- Closes one end of a gripper's cylinder, guides the piston's plunger and lets in closing air at up to 7 bar.
- Datum: the shoulder in the body where the cap stops; z outward.
- Body: 15 mm seat to z = 6.6, 16 mm from 7.5 to 13, M18 x 1 from 15.4 to the end face at 22.4. Nothing may stand out of that face.
- Air arrives through a 2 mm side hole at z = 8.6; the cap may stop at any angle. Its flow must be throttled here.
- Plunger: 10 mm, its end at z = 7 shut and 19.5 open, landing on a washer 10.4 x 8.2 x 1.
- Spring: 7.8 mm outside, pushes outward with up to 16 N.
- Seals to house: lip seal 10 x 13 x 2.1, split ring 10 x 11.6 x 2, O-rings 13 x 1 and 13 x 1.5.
- Removable for service; 2,000 a year.

The plunger's seal and guide ring can stand still if the cap is a deep cup, so it is 22.4 mm long with a 10.5 mm bore. It is turned from 6061, with seats, grooves, thread and nose in one chucking so that they run true to each other, and then anodised.

The air hole can meet the cap at any angle, so a groove 2.4 mm wide runs round it at z = 8.6, with an O-ring on each side. One 0.5 mm hole leads inward from the groove and is the throttle. The outside steps from 14.92 to 15.92 mm there, which lets the nose O-ring pass the wider seat freely.

The bore is 20.5 mm deep: 19.5 for the open plunger and 1 for the washer. That leaves a 1.9 mm floor. A driver slot 0.9 mm deep takes the place of a head, so the cap ends flush, with 1 mm of floor left under the slot.

The model, in build123d:

```python
"""Bore cap."""

from build123d import *

LENGTH = 120
END = LENGTH / 2
LEAD_IN = 0.3  # half the chamfer at the thread's outer end
PITCH = {2: 0.4, 4: 0.7, 5: 0.8, 6: 0.75, 18: 1}  # metric threads; M6 and M18 are fine
STROKE = 12.5  # of each jaw
BORE = 12
SHOULDER_X = 37.6
NOSE_SEAT = 15
CAP_SEAT = 16
CAP_THREAD, CAP_THREAD_DEPTH = 18, 7
EDGE = 0.2
CAP_ORIFICE = 0.5
RISER_X = 46.2
LIP_SECTION = 1.5
LIP_GROOVE_W = 2.4
BAND_T = 0.8
BAND_W = 2
BAND_ROOM = 0.05  # on the diameter of each band's groove, for the anodising and the running play
PISTON_X = 0.6
PISTON_L = 44
PLUNGER = 10
CAP_L, CAP_BORE, CAP_PLAY = END - SHOULDER_X, 10.5, 0.08
BUMPER_T = 1
CAP_DEPTH = PISTON_X + PISTON_L + STROKE + BUMPER_T - SHOULDER_X
CAP_THREAD_L = CAP_THREAD_DEPTH - 1.5 * PITCH[CAP_THREAD]
ROD_SEAL_AT, ROD_SEAL_ROOT, ROD_BAND_AT, ROD_BAND_ROOT = 2.2, PLUNGER + 2 * LIP_SECTION, 5.2, PLUNGER + 2 * BAND_T
NOSE_SEAL_AT = 5.1
NOSE_SEAL_W = 1.4
NOSE_SEAL_ROOT = 13.4
CAP_SEAL_AT = 11.6
CAP_SEAL_W = 2
CAP_SEAL_ROOT = 13.5
AIR_GROOVE_AT, AIR_GROOVE_W, AIR_GROOVE_ROOT = RISER_X - SHOULDER_X, 2.4, 14  # leads from the riser to the orifice at any angle
CAP_SLOT_L, CAP_SLOT_W, CAP_SLOT_DEPTH = 14, 2, 0.9  # for the driver
HANGING = (Align.CENTER, Align.CENTER, Align.MAX)


def pilot(d, depth):
    Cylinder(d / 2, depth, align=HANGING, mode=Mode.SUBTRACT)


def cap_steps():
    """The cap's outside from its nose, as (diameter, z)."""
    nose, neck, thread_at = NOSE_SEAT - CAP_PLAY, CAP_SEAT - CAP_PLAY, CAP_L - CAP_THREAD_L
    return [(nose - 2 * EDGE, 0), (nose, EDGE), (nose, AIR_GROOVE_AT), (neck, AIR_GROOVE_AT), (neck, thread_at),
            (CAP_THREAD, thread_at + (CAP_THREAD - neck) / 2), (CAP_THREAD, CAP_L - 2 * LEAD_IN), (CAP_THREAD - 4 * LEAD_IN, CAP_L)]


def turned(steps):
    """The half section of a turned piece."""
    with BuildSketch(Plane.XZ) as section:
        Polygon((0, 0), *[(d / 2, z) for d, z in steps], (0, steps[-1][1]), align=None)
    return section.sketch


CAP_GROOVES = [(NOSE_SEAL_AT, NOSE_SEAL_W, NOSE_SEAL_ROOT), (AIR_GROOVE_AT, AIR_GROOVE_W, AIR_GROOVE_ROOT), (CAP_SEAL_AT, CAP_SEAL_W, CAP_SEAL_ROOT)]
CAP_INNER_GROOVES = [(ROD_SEAL_AT, LIP_GROOVE_W, ROD_SEAL_ROOT), (ROD_BAND_AT, BAND_W, ROD_BAND_ROOT + BAND_ROOM)]

with BuildPart() as cap:
    revolve(turned(cap_steps()), Axis.Z)
    with Locations(Plane.XY.rotated((180, 0, 0))):
        CounterSinkHole(CAP_BORE / 2, CAP_BORE / 2 + EDGE, CAP_DEPTH, 90)
    with BuildSketch(Plane.XZ):
        for z, width, root in CAP_GROOVES:
            with Locations((root / 2, z)):
                Rectangle(BORE, width, align=(Align.MIN, Align.CENTER))
        for z, width, root in CAP_INNER_GROOVES:
            with Locations((0, z)):
                Rectangle(root / 2, width, align=(Align.MIN, Align.CENTER))
    revolve(axis=Axis.Z, mode=Mode.SUBTRACT)
    with Locations(Plane((-CAP_SEAT / 2, 0, AIR_GROOVE_AT), z_dir=(-1, 0, 0))):
        pilot(CAP_ORIFICE, CAP_SEAT / 2)
    with BuildSketch(Plane.XY.offset(CAP_L)):
        SlotOverall(CAP_SLOT_L, CAP_SLOT_W, rotation=90)
    extrude(amount=-CAP_SLOT_DEPTH, mode=Mode.SUBTRACT)

result = cap.part
```
